This housing closes the rear of a robot's 750 W servo motor and holds its brake; 1,500 are needed a year. Heights run from the joint with the front case, on the shaft axis. The front case has a 114.9 mm bore, free for the first 13 mm, and four M6 threads on a 129 mm circle. A 6203 bearing (40 × 12 mm) starts 6 mm below the joint and must float against a 2.1 mm wave washer. The brake, 87 mm across and 38 mm long, stands 10 mm above the joint on three M4 screws on a 72 mm circle and reacts 6 N m. A flat end plate closes the motor at 54 mm. Two M16 × 1.5 sockets face sideways at 21 and 43 mm, 81 mm from the axis. Beside them, at 11 mm, an M5 screw presses the motor's earth lead on bare metal. The motor runs warm among welding spatter.

One piece has to centre the bearing, carry the brake and house the sockets, and its outside is not round. It is sand cast in A356 and milled from both ends and, for the sockets, from one side.

A 114.88 mm spigot enters the front case. The bearing seat is 40.01 mm, so the outer ring can slide, and 13 mm deep to take bearing and washer. That leaves 1.0 mm for the washer and squeezes it by 1.1 mm. A 14 mm seat would squeeze it by only 0.1 mm; the bearing's width tolerance of 0.12 mm could use this up and leave the washer loose. Three M4 threads run through the 16 mm floor; 6 N m on a 36 mm radius loads each with only 56 N.

The brake room is 114 mm across. The wall outside it is about 16 mm thick at its foot because the tie bolts pass through it. Nineteen fins stand 5 mm out to shed heat. A square box on one side gives the sockets flat faces and the leads room, and a 10 mm hole brings the motor leads up into it.

The part in build123d (millimetres):

```python
"""Brake case. Z is the shaft axis, and the joint with the front case lies at z = 92."""

import math
from collections import namedtuple
from build123d import *

def sin(a):
    return math.sin(math.radians(a))


def cos(a):
    return math.cos(math.radians(a))


def tan(a):
    return math.tan(math.radians(a))


def polar(r, a):
    return r * cos(a), r * sin(a)


def ring(pcd, count, first=0):
    return [polar(pcd / 2, first + 360 * k / count) for k in range(count)]


def grid(w, h):
    return [(w / 2, h / 2), (-w / 2, h / 2), (-w / 2, -h / 2), (w / 2, -h / 2)]


def top(z, x=0, y=0):
    return Plane((x, y, z), (1, 0, 0), (0, 0, 1))


def under(z, x=0, y=0):
    return Plane((x, y, z), (1, 0, 0), (0, 0, -1))


def back(x, y=0, z=0):
    return Plane((x, y, z), (0, 1, 0), (-1, 0, 0))


def oblong(w, h, r, x=0, y=0):
    """An outline is a row of arcs (x, y, radius), anticlockwise, joined by tangents; a hollow arc has a negative radius."""
    return [(x + u, y + v, r) for u, v in dict.fromkeys(grid(w - 2 * r, h - 2 * r))]


STOCK, DRAFT, LEAD_IN, DRILL_POINT = 3, 1.2, 0.5, 140  # the castings have one parting and its draft
Cut = namedtuple("Cut", "kind plane at d depth d2 over fit through outline pitch point", defaults=(0, 0, 0, 0, False, False, None, 0, DRILL_POINT))
CENTRE = [(0, 0)]
PITCH = {2.5: 0.45, 3: 0.5, 4: 0.7, 5: 0.8, 6: 1, 8: 1.25, 10: 1.5, 12: 1.75, 14: 2}
CLEAR = {3: 3.4, 4: 4.5, 5: 5.5, 6: 6.6, 8: 9, 10: 11, 14: 15.5}
TIGHT = 0.01
SNUG = 0.02


def faced(plane, d, d2=0, over=STOCK + 1):
    return Cut("face", plane, CENTRE, d, 0, d2, over)


def seat(plane, d, depth, d2=0, fit=True):
    return Cut("seat", plane, CENTRE, d, depth, d2, fit=fit)


def spigot(plane, d, depth, within):
    return Cut("spigot", plane, CENTRE, d, depth, within, fit=True)


def drilled(plane, at, d, depth, fit=False, over=0):
    return Cut("hole", plane, at, d, depth, over=over, fit=fit, through=True)


def sunk(plane, at, d, depth, over=0):
    return Cut("sink", plane, at, d, depth, over=over)


def tapped(plane, at, d, depth, through=False, pitch=0, over=0):
    return Cut("tap", plane, at, d, depth, over=over, through=through, pitch=pitch or PITCH[d])


BOND_SPOT = 13
MOTOR_R = 73
MOTOR_SPLIT = 92
MOTOR_END = 146
MOTOR_FIN, MOTOR_FIN_ANGLES = (78, 6), [a + b for a in (0, 90, 180) for b in (-33, -20, -7, 7, 20, 33)] + [303]
STATOR_D = 115
SHRINK = 0.1
REAR_BEARING_Z = 86
TIE_BOLTS, TERMINAL_BOX, SOCKET_AT = ring(129, 4, 22.5), (46, 96), (-22, -81)
BRAKE_Z = 102
BRAKE_SCREWS = ring(72, 3, 90)
BRAKE_ROOM = 57
STATOR_LEAD = (0, -49.5)
BRAKE_CASE_CUTS = dict(
    rim=faced(top(MOTOR_END), 204, 104),
    floor=faced(top(BRAKE_Z), 92, 28),
    ties=drilled(top(MOTOR_END), TIE_BOLTS, CLEAR[6], MOTOR_END - MOTOR_SPLIT),
    nose=faced(under(REAR_BEARING_Z), 128, 28),
    pilot=spigot(under(REAR_BEARING_Z), STATOR_D - SHRINK - SNUG, MOTOR_SPLIT - REAR_BEARING_Z, 204),
    way=seat(under(REAR_BEARING_Z), 33, 17, 28, fit=False),
    bearing=seat(under(REAR_BEARING_Z), 40 + TIGHT, 13, 33),  # 12 for the bearing and 1 for the squeezed wave washer
    brake=tapped(under(REAR_BEARING_Z), [(x, -y) for x, y in BRAKE_SCREWS], 4, BRAKE_Z - REAR_BEARING_Z, through=True),
    lead=drilled(under(REAR_BEARING_Z, *STATOR_LEAD), CENTRE, 10, 20),
    earth=sunk(top(BRAKE_Z + 1, 6, -80), CENTRE, BOND_SPOT, 0, over=2))
BRAKE_CASE_JIG = dict(earth=tapped(BRAKE_CASE_CUTS["earth"].plane, CENTRE, 5, 11, through=True))
MOTOR_SOCKETS = {"power": back(*SOCKET_AT, 113), "encoder": back(*SOCKET_AT, 135)}
MOTOR_SOCKET_CUTS = {}
for name, plane in MOTOR_SOCKETS.items():
    MOTOR_SOCKET_CUTS |= {f"{name}_face": sunk(plane, CENTRE, 24, 0, over=2), name: tapped(plane, CENTRE, 16, 8, through=True, pitch=1.5)}


def tangents(arcs, inset=0):
    """For each arc of an outline: where it begins, its middle, where it ends, its centre and its radius."""
    arcs = [(x, y, r - inset) for x, y, r in arcs]
    ways = [math.atan2(b[1] - a[1], b[0] - a[0]) + math.asin((a[2] - b[2]) / math.dist(a[:2], b[:2])) for a, b in zip(arcs, arcs[1:] + arcs[:1])]
    found = []
    for (x, y, r), come, go in zip(arcs, ways[-1:] + ways, ways):
        turn = (go - come) % math.tau if r > 0 else -((come - go) % math.tau)
        found.append((*[(x + r * math.sin(w), y - r * math.cos(w)) for w in (come, come + turn / 2, go)], (x, y), r))
    return found


def contour(arcs, plane=Plane.XY, inset=0):
    corners = tangents(arcs, inset)
    with BuildSketch(plane) as sketch:
        with BuildLine():
            for here, following in zip(corners, corners[1:] + corners[:1]):
                ThreePointArc(*here[:3])
                Line(here[2], following[0])
        make_face()
    return sketch.sketch


def polygon(points, plane=Plane.XZ):
    with BuildSketch(plane) as sketch:
        with BuildLine():
            Polyline(*points, close=True)
        make_face()
    return sketch.sketch


def rod(plane, d, start, end, end_d=None):
    """A round bar or cone on the plane's normal."""
    if end_d is None:
        return Solid.make_cylinder(d / 2, end - start, plane.offset(start))
    return Solid.make_cone(d / 2, end_d / 2, end - start, plane.offset(start))


def block(x0, x1, y0, y1, z0, z1):
    return Solid.make_box(x1 - x0, y1 - y0, z1 - z0, Plane((x0, y0, z0)))


def boss(plane, d, height):
    """A cast boss with its draft."""
    return rod(plane, d, 0, height, d - 2 * height * tan(DRAFT))


def drafted(arcs, plane, height, edge=0, inset=0):
    """An outline raised from the parting along the plane's normal (against it for a negative height), with draft and a rounded edge."""
    way = plane.z_dir * math.copysign(1, height)
    with BuildPart() as pad:
        extrude(contour(arcs, plane, inset), abs(height), dir=way)
        draft([f for f in pad.faces() if abs(f.normal_at().dot(way)) < 0.5], Plane(plane.origin, z_dir=way), DRAFT)
        if edge:
            fillet(pad.faces().sort_by(Axis((0, 0, 0), way))[-1].edges(), edge)
    return pad.part


def drill_depth(cut):
    """The full-diameter depth of the drill ahead of a tap."""
    return cut.depth + (0 if cut.through else 2 * cut.pitch)


def removed(cut):
    """What one machined feature takes away."""
    if cut.kind == "flat":
        w, h = cut.outline
        return [cut.plane.location * block(-w / 2, w / 2, -h / 2, h / 2, 0, cut.over)]
    if cut.kind == "pocket":
        return [Solid.extrude(contour(cut.outline, cut.plane.offset(-cut.depth)).face(), cut.plane.z_dir * (cut.depth + cut.over))]
    if cut.kind == "tick":
        slots = [contour([(*p, r) for p in cut.outline], cut.plane.offset(z)).wire() for r, z in ((0.05, 0.05 - cut.depth), (2 * cut.depth, cut.depth))]
        return [Solid.make_loft(slots, ruled=True)]
    if cut.kind == "edge":
        corners = tangents(cut.outline)
        path = [edge for here, following in zip(corners, corners[1:] + corners[:1]) for edge in (Edge.make_three_point_arc(*here[:3]), Edge.make_line(here[2], following[0]))]
        start, along = path[1] @ 0, path[1] % 0
        wedge = polygon([(-cut.depth, 0), (cut.depth, -2 * cut.depth), (cut.depth, 0)], Plane(start, along.cross(Vector(0, 0, 1)), -along))
        return [cut.plane.location * Solid.sweep(wedge.face(), Wire(path[1:] + path[:1] if cut.through else path[1:-2]))]
    r, low, high = cut.d / 2, -cut.depth, cut.over
    if cut.kind == "backface":
        low, high = low - STOCK - 1, low
    if cut.kind == "spigot":
        points = [(r, low), (cut.d2 / 2, low), (cut.d2 / 2, 0), (r - LEAD_IN, 0), (r, -LEAD_IN)]
    elif cut.kind in ("rim", "mouth"):
        out = cut.depth if cut.kind == "rim" else -cut.depth
        points = [(r - out, 0), (r + out, 2 * low), (r + out, 0)]
    elif cut.kind == "groove":
        points = [(cut.d2 / 2, low), (r, low), (r, 0), (cut.d2 / 2, 0)]
    elif cut.kind == "seat" and cut.fit and not cut.through:
        points = [(0, low), (r, low), (r, -LEAD_IN), (r + LEAD_IN, 0), (0, 0)]
    elif cut.kind == "tap" and not cut.through:
        core, end = round(cut.d - cut.pitch + 0.01, 1) / 2, -drill_depth(cut)
        points = [(0, end - core / tan(DRILL_POINT / 2)), (core, end), (core, low), (r, low), (r, high), (0, high)]
    elif cut.kind == "hole" and not cut.through:
        points = [(0, low - r / tan(cut.point / 2)), (r, low), (r, high), (0, high)]
    else:
        points = [(0, low), (r, low), (r, high), (0, high)]
    tool = Solid.revolve(polygon(points).face(), 360, Axis.Z)
    return [cut.plane.location * Pos(x, y) * tool for x, y in cut.at]


def machine(*tables):
    """Cuts the listed faces, seats, pockets and holes into the part that is being built."""
    for table in tables:
        for cut in table.values():
            add(removed(cut), mode=Mode.SUBTRACT, clean=False)


def brake_case_form():
    (reach, width), parting, height = MOTOR_FIN, top(MOTOR_SPLIT - 2), MOTOR_END - MOTOR_SPLIT + 4
    with BuildPart() as form:
        add(boss(parting, 2 * MOTOR_R, height))
        add(boss(under(MOTOR_SPLIT - 2), STATOR_D + 6, MOTOR_SPLIT - REAR_BEARING_Z))
        fin = drafted(oblong(14, width, 2.8, reach - 7), parting, height)
        add([Rot(0, 0, a) * fin for a in MOTOR_FIN_ANGLES])
        add(drafted(oblong(TERMINAL_BOX[0] + 2, 50, 8, y=25 - TERMINAL_BOX[1]), parting, height))
    return form.part


def brake_case_core():
    with BuildPart() as core:
        add(rod(Plane.XY, 2 * BRAKE_ROOM, BRAKE_Z + 2, MOTOR_END + 30))
        extrude(contour(oblong(30, 50, 4, y=31 - TERMINAL_BOX[1]), top(BRAKE_Z + 2)), MOTOR_END + 28 - BRAKE_Z, dir=(0, 0, 1))
        add(rod(Plane.XY, 28, 60, 110))
    return core.part


with BuildPart() as case:
    add(brake_case_form())
    add(brake_case_core(), mode=Mode.SUBTRACT)
    machine(BRAKE_CASE_CUTS, MOTOR_SOCKET_CUTS, BRAKE_CASE_JIG)

result = case.part
```
